- Protects the cable of a hub motor inside the fork of a mower's steered wheel, from the axle to the hollow steering pin. Stones, twigs and the studded tyre would otherwise reach it.
- Datum: where the steering axis meets the underside of the fork's crown; y toward the leg, z up.
- Fork: 3 mm stainless sheet; the leg's inner face is at y 38, and the bend's inside radius is 3 mm. It can be drilled.
- Cable: 4.5 mm thick. It leaves the axle's 15 mm collar at y 34.5, z −61.5, and enters the pin's 14 mm bore at the datum. Bend it no tighter than about three diameters.
- Axle at z −69. The tyre's side runs at y 26, its top at z −14.
- The guard turns with the fork, so the cable doesn't move in it.
- Mud, water, hosing; 30,000 a year.

There are 12 mm between tyre and leg, and 14 mm over the tyre. A channel that uses the fork as its fourth side fits best: 1.8 mm walls round a groove about 7 mm wide and 6 mm deep. Its face at y 30.2 passes the tyre by 4 mm, and its underside passes the tyre's top by 5 mm.

The guard is an L. It starts just above the axle's collar, bends with the cable and runs under the crown to 9 mm past the steering axis, so the cable is covered right up to the bore.

Two bosses, one on each side of the channel and 22 mm apart in height, take 2.9 mm screws from outside the leg. Each screw has 6.5 mm of plastic to bite in.

I mould it in glass-filled nylon, which is tough in thin walls. The channel opens toward the leg, so the part leaves the mould in that direction without slides.

The part in CadQuery (millimetres):

```python
"""Cable guard. It shuts the hub motor's lead in against the inside of the fork, from the axle to the kingpin's bore.
The origin lies on the lawn under the steering axis; the brief's datum is at z = 124 here."""

import math
import cadquery as cq

SMALL_BOSS_D = 6.4
SMALL_PILOT_D = 2.3
CABLE_D = 4.5
REAR_R = 55
FORK_GAP = 76
FORK_T = 3
FORK_Z = 124
HUB_LEAD = (34.5, 119.3)
CABLE_GUARD_SCREWS = [(7.5, 98), (-7.5, 76)]
CABLE_GUARD_WALL, CABLE_GUARD_HALF, CABLE_GUARD_CORNER = 1.8, 5.4, FORK_T + 0.8
CABLE_GUARD_Y = HUB_LEAD[0] - CABLE_D / 2 - 0.3 - CABLE_GUARD_WALL


def slope(degrees):
    return math.tan(math.radians(degrees))


def rods(d, end_d):
    """Cones at the screws, from the fork to the guard's outer face."""
    cone = cq.Solid.makeCone(d / 2, end_d / 2, leg - inner)
    return (
        cq.Workplane("XZ", origin=(0, leg, 0))
        .pushPoints(CABLE_GUARD_SCREWS)
        .eachpoint(lambda loc: cone.moved(loc), useLocalCoordinates=True)
    )


def cable_guard_body(wall=0):
    """With a wall, the channel in it, which is open toward the fork and the axle."""
    (y, z), spare = HUB_LEAD, HUB_LEAD[0] - CABLE_GUARD_Y - wall
    top, end = FORK_Z + 3 * wall, -9 + wall
    front = [
        (leg + wall, REAR_R + 8.5 - 3 * wall),
        (leg + wall, top),
        (end, top - 0.6),
        (end, z - spare + 0.3),
        (y - spare, z - spare - 0.2),
        (y - spare, REAR_R + 8.7 - 3 * wall),
    ]
    root = CABLE_GUARD_HALF - wall
    tip = root - (leg + 3 + 10) * slope(0.6)
    sides = (
        cq.Workplane("XY")
        .polyline([(-tip, -10), (tip, -10), (root, leg + 3), (-root, leg + 3)])
        .close()
        .extrude(200)
    )
    return (
        cq.Workplane("YZ")
        .polyline(front)
        .close()
        .extrude(9, both=True)
        .edges(cq.selectors.NearestToPointSelector((0, *front[1])))
        .fillet(CABLE_GUARD_CORNER)
        .edges(cq.selectors.NearestToPointSelector((0, *front[4])))
        .fillet(3.1 * CABLE_D - spare)
        .intersect(sides)
    )


leg, inner = FORK_GAP / 2, CABLE_GUARD_Y
guard = (
    cable_guard_body()
    .union(rods(SMALL_BOSS_D + 0.2, SMALL_BOSS_D))
    .cut(cable_guard_body(CABLE_GUARD_WALL))
    .cut(rods(SMALL_PILOT_D + 0.1, SMALL_PILOT_D - 0.06))
)

result = guard
```
